Needed: the right-hand long member of a welded load deck, 300 a year.

Datum: its rear outer bottom corner; lengths run forward.
- The rear member is a 20 x 50 mm hollow section standing on edge. The corner between them must be closed against dirt.
- Cross ribs, 50 mm high, butt against the inner face at 172, 333 and 716 mm. A shallower bearer meets it at 524.5 mm, under the top.
- A 1.5 mm deck sheet lies on top, 50 mm up.
- At the front a guard post, 20 mm wide, is welded on. It leans back by 6 degrees, and its rear face passes 745 mm at the bottom and 739.7 mm at the top.
- Loads: 500 N down from the bearer, and 150 N forward on the post, 210 mm above the member's mid-height.
- Wet floors and spray.

A straight member with welded neighbours is a sawn tube. I take 20 x 50 x 1.5 mm in S235, the same outline as the rear member, so that a 45 degree mitre closes the corner without a cap.

The front end is sawn at 6 degrees. The leaning post then lies flat against the full 50 mm height and closes that end too. The outer length is 745 mm along the bottom.

Strength is no issue. The bearer's 500 N, midway between ribs 383 mm apart, gives 48 N m and about 20 MPa. The push on the post gives 32 N m at the front end, about 13 MPa. The 1.5 mm wall is there to be welded.

CAD program (CadQuery, mm):

```python
"""Deck side right. Forward is +x, up is +z and the outer face is at -y; the brief's datum, the rear outer bottom corner, lies at (-417, -10, -25)."""

import math
import cadquery as cq

DECK_REAR = -417
DECK_H = 50
DECK_TUBE = 20
DECK_WALL = 1.5
DECK_R = 2.5
GUARD_X = 333
GUARD_LEAN = 6
GUARD_T = 10
DECK_FRONT = GUARD_X - GUARD_T / 2 / math.cos(math.radians(GUARD_LEAN)) - DECK_H / 2 * math.tan(math.radians(GUARD_LEAN))


def bar(width, height, radius, start, end):
    """Solid bar along x with rounded long edges, width along y."""
    return (
        cq.Workplane("YZ", origin=(start, 0, 0))
        .rect(width, height)
        .extrude(end - start)
        .edges("|X")
        .fillet(radius)
    )


start = DECK_REAR + DECK_TUBE / 2
blank = (start - DECK_TUBE, DECK_FRONT + DECK_H)
tube = bar(DECK_TUBE, DECK_H, DECK_R, *blank).cut(
    bar(DECK_TUBE - 2 * DECK_WALL, DECK_H - 2 * DECK_WALL, DECK_R - DECK_WALL, *blank)
)

# 45 degree mitre at the rear
reach = 2 * DECK_TUBE
mitre = (
    cq.Workplane("XY")
    .polyline([(start - reach, -reach), (start + reach, reach), (start - reach, reach)])
    .close()
    .extrude(DECK_H, both=True)
)

# Bevel at the front, leaning with the guard
lean = DECK_H * math.tan(math.radians(GUARD_LEAN))
bevel = (
    cq.Workplane("XZ")
    .polyline([
        (DECK_FRONT + lean, -DECK_H),
        (DECK_FRONT + 2 * DECK_H, -DECK_H),
        (DECK_FRONT + 2 * DECK_H, DECK_H),
        (DECK_FRONT - lean, DECK_H),
    ])
    .close()
    .extrude(DECK_TUBE, both=True)
)

result = tube.cut(mitre).cut(bevel)
```
